Design the body that carries everything in a mains power module; 3,000 a year, indoors. Millimetres; x from centre, y back from the front face, z up from the underside.

- Carrier: body 172 x 43 with a 1 mm cover, 240 deep; front 196 x 52. Panel screws, shank 6.4, at x ±91.5, z 22.
- Floor posts, 4.2: (±69.5, 31.5), (±69.5, 130.5), (0, 31.5), (-44, 87), (50, 84), (-41, 145), (66.5, 145), (-41, 222.5), (48, 222.5). Earth stud, 4: (-62, 185).
- Front (x, z): 40 mm fan (-16, 21.5); posts (15, 19), (57, 19); 2.6 light pipes at x 31.8, 39.8, 47.8, z 12.6/16.9/21.2/25.5, and x 23.8, lower two.
- Rear (x, z): inlet 27.5 x 20 (-57.5, 26); jacks 13.6 high from z 6.6, 59.2 wide at x -6.3, 16 at 34; DC opening 14 square (66.5, 26), closed by a 34 x 20 blanking plate on M3 ±12.5; earth nut 5.4 (79.5, 8.2).
- Cover M3: (±80, 74.5), (±80, 230); front (±69, 38.4).

Loads: 100 N forward per panel screw, 50 N at inlet, 100 N on top. Airflow 1.5 l/s; no 12 mm finger.

Everything mounts on one body that must also be a sound earth, so I fold floor, sides, rear wall and front from a single blank of 1 mm DC01 steel. At 3,000 a year it is turret punched and bent, then powder coated outside with threads and earth points masked.

The panel screws pull on the front's ears, 5.5 mm outside the body. A tab on each side, 20 mm high, is therefore spot welded behind the front plate; 10 mm tabs tie the sides to the rear wall. The ears come out of the sides' material, which leaves a 2.6 mm slot behind them up to z 19.5.

Side flanges 10 mm wide and a 4 mm rear flange support the cover. Its four threads and the two at the DC opening are extruded collars, 2.1 mm long, since plain sheet gives only two turns of M3.

Air enters through two rings of slots, at most 3.7 mm wide, with solid metal in the middle, over most of the fan's hub. It leaves through 22 holes 4.8 mm square, about 507 mm² together. Neither passes a finger.

CAD program (CadQuery, mm):

```python
"""Chassis."""

import math
import cadquery as cq

T, BEND_R = 1, 0.5
BEND = T + BEND_R
WIDTH, DEPTH, HEIGHT = 172, 240, 43
WALL_H = HEIGHT - T
PLATE_W, PLATE_H, CORNER_R = 196, 52, 1
SEAM = 0.2
FLANGE, REAR_FLANGE = 10, 4
LIP_X = WIDTH / 2 - FLANGE - 0.5  # where the rear flange and the cover's tabs end
RELIEF_W, RELIEF_D, CORNER_RELIEF = 2, 2, 2.3
SIDE_RELIEF = REAR_FLANGE + 0.3  # the side bends stop short of the rear flange, for the brake's punch
NOTCH_X, NOTCH_W, NOTCH_H = 86, 3, 2.2
EAR_GAP_Y, EAR_GAP_Z = 3.6, 19.5  # the ears are cut out of the sides' blank
CORNER_TAB_TOP, REAR_TAB_FOOT = 39.5, 29.5  # the sides' end tabs, spot welded to front plate and rear wall
COVER_SCREWS = [(x, y) for y in (74.5, 230) for x in (-80, 80)]
FRONT_SCREWS = [(-69, 38.4), (69, 38.4)]
M3 = 3
COLLAR_H = 1.1
CSK_HEAD, CSK_HOLE = 5, 3.6
FAN_X, FAN_Z = -16, HEIGHT / 2
FAN_PITCH = 32
FAN_SCREWS = [(FAN_X + s * FAN_PITCH / 2, FAN_Z + s * FAN_PITCH / 2) for s in (-1, 1)]
FAN_SCREW_HEAD = 5.6
FAN_SCREW_HOLE = 4.2
GRILLE = [(10, 13.2, 6), (14.5, 18.2, 8)]  # inner radius, outer radius, slots; the outer ring keeps clear of the floor bend
SPOKE = 1.3
LAMP_Z = [12.6 + 4.3 * row for row in range(4)]
STATE_X, LINK_X, POE_X, BUDGET_X = 23.8, 31.8, 39.8, 47.8
LAMPS = [(STATE_X, LAMP_Z[0], 1.6, None, "green"), (STATE_X, LAMP_Z[1], 2, None, "green"),
         *[(x, z, 1.8, 1.8, "green") for x in (LINK_X, POE_X) for z in LAMP_Z],
         *[(BUDGET_X, z, 0.9 + 0.2 * row, 2.5, colour) for row, (z, colour) in enumerate(zip(LAMP_Z, ("green", "green", "amber", "red")))]]
LAMP_HOLE = 3.2
THUMBS = [(-91.5, 22), (91.5, 22)]
SHANK_D = 6.4
FLARE = 0.6
VENT, VENT_PITCH, VENT_GRID, VENT_AT = 4.8, 8, (11, 2), (5, 30.5)
INLET_AT, INLET_CUT = (-57.5, 26), (27.5, 20)  # IEC 60320 C14, snap-in
BLANK_AT = (66.5, 26)
BLANK_PITCH = 25
BLANK_SCREWS = [(BLANK_AT[0] + s * BLANK_PITCH / 2, BLANK_AT[1]) for s in (-1, 1)]
DC_OPENING = 14
EARTH_AT, EARTH_HOLE = (79.5, 8.2), 5.4
JACK_H = 13.6
MGMT_JACK, POE_JACK = (34, 16, 1), (-6.3, 59.2, 4)  # x, width, ports
JACK_PLAY, JACK_RELIEF = 0.55, 0.85
PCB_T = 1.6
STANDOFF_D, STANDOFF_H, SHORT_STANDOFF_H = 4.2, 6, 5
CONVERTER_AT = (0, 81, STANDOFF_H)
CONVERTER_HOLES = [*[(x, y) for y in (-49.5, 49.5) for x in (-69.5, 69.5)], (0, -49.5), (-44, 6), (50, 3)]
CONTROL_AT = (13, 189.5, SHORT_STANDOFF_H)
CONTROL_HOLES = [(-54, -44.5), (53.5, -44.5), (-54, 33), (35, 33)]
INDICATOR_AT = (45, 19)
INDICATOR_HOLES = [(-30, 0), (12, 0)]
STUD_AT = (-62, 185)
STUD_D = 4
CONVERTER_POSTS = [(CONVERTER_AT[0] + x, CONVERTER_AT[1] + y) for x, y in CONVERTER_HOLES]
CONTROL_POSTS = [(CONTROL_AT[0] + x, CONTROL_AT[1] + y) for x, y in CONTROL_HOLES]
INDICATOR_POSTS = [(INDICATOR_AT[0] + x, INDICATOR_AT[1] + z) for x, z in INDICATOR_HOLES]
JACK_Z = SHORT_STANDOFF_H + PCB_T


def rear(x=0, z=0):
    """A workplane on the rear wall's outer face, its normal pointing into the case."""
    return cq.Workplane("XZ", origin=(x, DEPTH, z))


def bent_ring(start, width, height, length):
    """A sheet bent into a rectangular ring around the workplane's origin."""
    outer = cq.Sketch().rect(width, height).vertices().fillet(BEND)
    inner = cq.Sketch().rect(width - 2 * T, height - 2 * T).vertices().fillet(BEND_R)
    return start.placeSketch(outer).extrude(length).cut(start.placeSketch(inner).extrude(length))


def grille_slot(inner, outer, count):
    """One slot between two spokes, centred on the z axis."""
    half = math.pi / count
    apex = SPOKE / 2 / math.sin(half)
    wedge = (
        cq.Workplane("XZ")
        .polyline([(0, apex), *[(s * outer * math.tan(half), apex + outer) for s in (1, -1)]])
        .close()
        .extrude(-T)
    )
    return cq.Workplane("XZ").circle(outer).circle(inner).extrude(-T).intersect(wedge)


def jack_opening(width):
    """The wall's opening for a jack, with room above and below for the shield's fingers."""
    w, h = width / 2 + JACK_PLAY, JACK_H / 2 + JACK_PLAY
    quarter = [(w, h), (w - 1.5, h), (w - 3, h + JACK_RELIEF)]
    half = quarter + [(-x, y) for x, y in reversed(quarter)]
    return half + [(-x, -y) for x, y in half]


# floor, front bend, rear wall and its flange
chassis = (
    bent_ring(
        cq.Workplane("YZ", origin=(BEND - WIDTH / 2, DEPTH / 2, WALL_H / 2)),
        DEPTH, WALL_H, WIDTH - 2 * BEND,
    )
    .cut(
        cq.Workplane(origin=(0, 0, BEND))
        .box(WIDTH, DEPTH - REAR_FLANGE, WALL_H, centered=(True, False, False))
    )
    .cut(
        cq.Workplane(origin=(0, DEPTH, WALL_H))
        .rarray(WIDTH, 1, 2, 1)
        .box(WIDTH - 2 * LIP_X, 2 * REAR_FLANGE, 2 * BEND)
    )
)

# sides, with the flanges that take the cover
between_flanges = cq.Workplane().box(WIDTH - 2 * FLANGE, 2 * DEPTH, 2 * HEIGHT)
sides = (
    bent_ring(
        cq.Workplane("XZ", origin=(0, T + SEAM, WALL_H / 2)),
        WIDTH, WALL_H, -(DEPTH - 2 * (T + SEAM)),
    )
    .cut(between_flanges)
    .cut(cq.Workplane().box(WIDTH - 2 * BEND, 2 * DEPTH, 2 * BEND))
)
chassis = chassis.union(sides).cut(
    cq.Workplane().rarray(WIDTH, 1, 2, 1).box(2 * BEND, 2 * EAR_GAP_Y, 2 * EAR_GAP_Z)
)

# a tab at each end of each side
for y, foot, gap in (0, EAR_GAP_Z, EAR_GAP_Z), (DEPTH, REAR_TAB_FOOT, REAR_TAB_FOOT - RELIEF_W):
    side_ends = (
        cq.Workplane(origin=(0, y, gap))
        .rarray(WIDTH, 1, 2, 1)
        .box(2 * FLANGE, 2 * (T + BEND), HEIGHT, centered=(True, True, False))
    )
    tabs = (
        bent_ring(
            cq.Workplane(origin=(0, DEPTH / 2, foot)),
            WIDTH, DEPTH - 2 * T, CORNER_TAB_TOP - foot,
        )
        .cut(between_flanges)
        .intersect(cq.Workplane(origin=(0, y, 0)).box(WIDTH, 2 * (T + BEND), 2 * HEIGHT))
    )
    chassis = chassis.cut(side_ends).union(tabs)

# front plate
front_plate = (
    cq.Workplane("XZ")
    .moveTo(0, PLATE_H / 2)
    .rect(PLATE_W, PLATE_H)
    .extrude(-T)
    .edges("|Y")
    .fillet(CORNER_R)
    .cut(cq.Workplane().box(2 * NOTCH_X, 4 * T, 2 * BEND))
    .cut(
        cq.Workplane("XZ")
        .rarray(2 * NOTCH_X, 1, 2, 1)
        .slot2D(2 * NOTCH_H, NOTCH_W, 90)
        .extrude(-T)
    )
)
for inner, outer, count in GRILLE:
    slot = grille_slot(inner, outer, count)
    for i in range(count):
        front_plate = front_plate.cut(
            slot.rotate((0, 0, 0), (0, 1, 0), (2 * i + 1) * 180 / count).translate((FAN_X, 0, FAN_Z))
        )
front_plate = (
    front_plate
    .pushPoints([lamp[:2] for lamp in LAMPS])
    .hole(LAMP_HOLE)
    .pushPoints(INDICATOR_POSTS)
    .hole(STANDOFF_D)
    .pushPoints(FRONT_SCREWS)
    .cskHole(CSK_HOLE, CSK_HEAD, 90)
    .pushPoints(FAN_SCREWS)
    .cskHole(FAN_SCREW_HOLE, FAN_SCREW_HEAD, 90)
    .copyWorkplane(cq.Workplane("ZX", origin=(0, T, 0)))
    .pushPoints([(z, x) for x, z in THUMBS])
    .cskHole(SHANK_D, SHANK_D + 2 * FLARE, 90)
)
chassis = chassis.union(front_plate)

# rear wall: its corners close the ends of the sides
chassis = chassis.union(
    rear(0, (BEND + WALL_H) / 2)
    .rarray(WIDTH / 2 + LIP_X, 1, 2, 1)
    .rect(WIDTH / 2 - LIP_X, WALL_H - BEND)
    .extrude(T)
).cut(
    cq.Workplane(origin=(0, DEPTH, 0))
    .rarray(WIDTH, 1, 2, 1)
    .box(2 * CORNER_RELIEF, 2 * SIDE_RELIEF, 2 * CORNER_RELIEF)
)
chassis = (
    chassis
    .cut(
        rear()
        .pushPoints([(s * (LIP_X + RELIEF_W / 2), WALL_H) for s in (-1, 1)])
        .slot2D(2 * RELIEF_D, RELIEF_W, 90)
        .extrude(T)
    )
    .cut(rear(*VENT_AT).rarray(VENT_PITCH, VENT_PITCH, *VENT_GRID).rect(VENT, VENT).extrude(T))
    .cut(rear(*INLET_AT).rect(*INLET_CUT).extrude(T).edges("|Y").fillet(CORNER_R))
    .cut(rear(*BLANK_AT).rect(DC_OPENING, DC_OPENING).extrude(T))
    .cut(rear(*EARTH_AT).circle(EARTH_HOLE / 2).extrude(T))
)
for x, width, _ in (MGMT_JACK, POE_JACK):
    chassis = chassis.cut(
        rear(x, JACK_Z + JACK_H / 2).polyline(jack_opening(width)).close().extrude(T)
    )

# extruded M3 collars under the rear wall and the side flanges
for sheet, screws, depth in (
    (rear(), BLANK_SCREWS, T + COLLAR_H),
    (cq.Workplane(origin=(0, 0, WALL_H)), COVER_SCREWS, -(T + COLLAR_H)),
):
    chassis = chassis.union(sheet.pushPoints(screws).circle((M3 + T) / 2).extrude(depth))
    # the punch rounds its mouth, which clears the foot of the screw's cone
    chassis = chassis.cut(sheet.pushPoints(screws).circle(M3 / 2).extrude(depth))

# holes in the floor for the clinched standoffs and the earth stud
chassis = chassis.cut(
    cq.Workplane()
    .pushPoints(CONVERTER_POSTS + CONTROL_POSTS)
    .circle(STANDOFF_D / 2)
    .pushPoints([STUD_AT])
    .circle(STUD_D / 2)
    .extrude(T)
)

result = chassis
```
